Two oil-filled bronze bushes, 1.5 mm in bore and 2 mm long, carry this shaft in a toy quadcopter's rotor drive at up to 5,800 rpm, with 6.9 mN·m when starting. From the lower bush's outer face, the upper bush's outer face is at +20.7 mm; a plastic gear is pushed on below, its bore of 1.24 mm ending in a floor at -3.6 mm, and a plastic propeller seat with the same bore is pushed on above, with its shoulder at +23.6 mm. The shaft goes through the fitted bushes before the gear is put on and rises 0.55 mm in flight; 200,000 are needed a year, and neither hub may slip.

The end that grips the gear must first pass a 1.5 mm bush without scoring it. A knurl raised on the full diameter would not pass. So both ends are reduced to 1.3 mm over 2.9 mm, and knurling brings them to 1.45 mm at most. That still bites well into a 1.24 mm bore.

Between them the shaft is ground to 1.46 mm, for 0.04 mm of running clearance. The ground part begins 0.7 mm below the lower bush, so it still fills that bush after the shaft rises 0.55 mm.

The length is 27.2 mm, from floor to shoulder. Both ends are alike, so it cannot go in the wrong way round. In the 1.3 mm neck the starting torque gives 16 x 6.9 / (π x 1.3³) = 16 MPa, which is little.

Hardened 420 stainless resists wear and rust. At this number the ends are formed in one blow from cut wire, not turned.

The model, in CadQuery:

```python
"""Rotor shaft. z = 0 is its gear end, 3.6 mm below the lower bush's outer face; SHAFT_BOTTOM and SHAFT_TOP are heights in the whole quadcopter."""

import cadquery as cq

SHAFT_D, SHAFT_BOTTOM, SHAFT_TOP = 1.46, 31.6, 58.8  # runs in bushes of 1.5
KNURL_BLANK = 1.3
KNURL_L = 2.9

# both ends are knurled, for the gear and the propeller seat; they are drawn as the plain blank
blank = cq.Workplane("XY").circle(KNURL_BLANK / 2).extrude(SHAFT_TOP - SHAFT_BOTTOM)
journal = (
    cq.Workplane("XY", origin=(0, 0, KNURL_L))
    .circle(SHAFT_D / 2)
    .extrude(SHAFT_TOP - SHAFT_BOTTOM - 2 * KNURL_L)
)
shaft = blank.union(journal).faces("<Z or >Z").edges().chamfer(0.1)

result = shaft
```
